- Two of these mesh side by side, so that a robot vacuum's two brushes turn in opposite senses; each also drives a belt. 400,000 a year.
- Datum: the gear's axis, z from the floor, mm. The axes are 12 apart.
- One is driven by a steel shaft, 2.0 diameter, knurled from z 50.3 to 54.4, with a 3.0 shoulder at z 49.3.
- The other runs free on a fixed steel pin of 1.8, whose head starts at z 55.6.
- Gearbox roof below: bearing faces at z 49.1.
- Belt: round silicone, 1.5 thick, centreline z 53.6, to a brush pulley of 18 pitch diameter that must turn at 4/9 of this gear's speed. It is fitted by hand from above.
- 350 rpm; up to 1.8 mN m per belt. Dust and hair about.

One shape serves both places, because the shafts differ: a 1.98 mm bore presses onto the 2.0 knurled shaft and runs with 0.18 mm of play on the 1.8 pin. That saves a second mould. Acetal suits both the press fit and the running bore.

Axes 12 mm apart and equal speeds give 24 teeth of module 0.5. A belt ratio of 4/9 from 18 mm gives a pitch diameter of 8.

I put the groove above the teeth. Its lip is only 9.2 mm across, against 13 over the teeth, so the belt slips on from above with the gearbox in place. The groove is 1.35 mm deep, nearly the belt's thickness, and two slides form it.

A ring cored out from below keeps the section even between hub and teeth. Seated on the shoulder, the gear stays 0.2 mm off the roof.

The part in FreeCAD (millimetres):

```python
"""Pulley gear."""

import math

import FreeCAD as App
import Part
from FreeCAD import Vector

THIN = 1.5
KNURL_FIT = 0.02
LEAD_IN = 0.25  # chamfer at the mouth of a bore
ROOF = 34.5
MODULE, PRESSURE, BACKLASH = 0.5, 20.0, 0.08
PULLEY_TEETH = 24
LAY_D = 2.0
MOTOR_FLAT = 15.1
MOTOR_PLAY = 0.1
BOX_SKIN = 1.3
BOX_FLOOR = ROOF + BOX_SKIN
SPLIT_Z = BOX_FLOOR + (MOTOR_FLAT + MOTOR_PLAY) / 2
BOX_CEILING = SPLIT_Z + 4
BOX_TOP = BOX_CEILING + THIN
BELT_Z = 53.6
BELT_D = 1.5
SMALL_PULLEY = 8.0
PULLEY_W = 3.6
PULLEY_TOP = BELT_Z + PULLEY_W / 2
PAIR_Z = (BOX_TOP + 0.4, BELT_Z - 1.2)  # the teeth of the two pulley gears, under their belt grooves


def polar(r, angle, z=0.0):
    return Vector(r * math.cos(math.radians(angle)), r * math.sin(math.radians(angle)), z)


def turned(points):
    """Revolves an outline of (radius, z) about z."""
    outline = Part.makePolygon([Vector(r, 0, z) for r, z in points + points[:1]])
    return Part.Face(outline).revolve(Vector(0, 0, 0), Vector(0, 0, 1), 360)


def involute(angle):
    return math.tan(angle) - angle


def toothed(teeth, flank, z):
    """A wheel's outline from one flank: (radius, half angle) at the root, the foot of the curve, its middle and the tip."""
    edges = []
    for k in range(teeth):
        turn = 360 * k / teeth
        rise, fall = ([polar(r, turn + s * math.degrees(h), z) for r, h in flank] for s in (-1, 1))
        following = polar(flank[0][0], turn + 360 / teeth - math.degrees(flank[0][1]), z)
        edges += [
            Part.LineSegment(rise[0], rise[1]).toShape(),
            Part.Arc(rise[1], rise[2], rise[3]).toShape(),
            Part.LineSegment(rise[3], fall[3]).toShape(),
            Part.Arc(fall[3], fall[2], fall[1]).toShape(),
            Part.LineSegment(fall[1], fall[0]).toShape(),
            Part.LineSegment(fall[0], following).toShape(),
        ]
    return Part.Face(Part.Wire(edges))


def spur_outline(teeth, z):
    alpha, pitch = math.radians(PRESSURE), MODULE * teeth / 2
    base, tip, root = pitch * math.cos(alpha), pitch + MODULE, pitch - MODULE * 1.25
    foot = max(base, root + 0.1)
    half = math.pi / 2 / teeth - BACKLASH / (2 * pitch) + involute(alpha)
    return toothed(teeth, [(r, half - involute(math.acos(base / max(r, base)))) for r in (root, foot, (foot + tip) / 2, tip)], z)


def belt_groove(pitch_d, lip):
    """The outline of a V groove for the round belt, from its lower lip to its upper one."""
    root = (pitch_d - BELT_D) / 2
    return [(lip, BELT_Z - 1.05), (root, BELT_Z - 0.55), (root, BELT_Z + 0.55), (lip, BELT_Z + 1.05)]


def make_pulley_gear():
    """The groove lies above the teeth, so that a belt slips on and off over the lip."""
    r, (low, top) = SMALL_PULLEY / 2 + 0.6, PAIR_Z
    bore = (LAY_D - KNURL_FIT) / 2
    gear = spur_outline(PULLEY_TEETH, low).extrude(Vector(0, 0, top - low))
    pulley = turned([(0, top), (r, top), *belt_groove(SMALL_PULLEY, r), (r, PULLEY_TOP), (0, PULLEY_TOP)])
    gear = gear.fuse(pulley).removeSplitter()
    gear = gear.cut(turned([(2.3, low), (2.4, top - 1.3), (4, top - 1.3), (4.1, low)]))
    gear = gear.cut(Part.makeCylinder(bore, PULLEY_TOP - low, Vector(0, 0, low)))
    gear = gear.cut(Part.makeCone(bore + LEAD_IN, bore - 0.1, LEAD_IN + 0.1, Vector(0, 0, low)))
    return gear.removeSplitter()


result = make_pulley_gear()
Part.show(result)
```
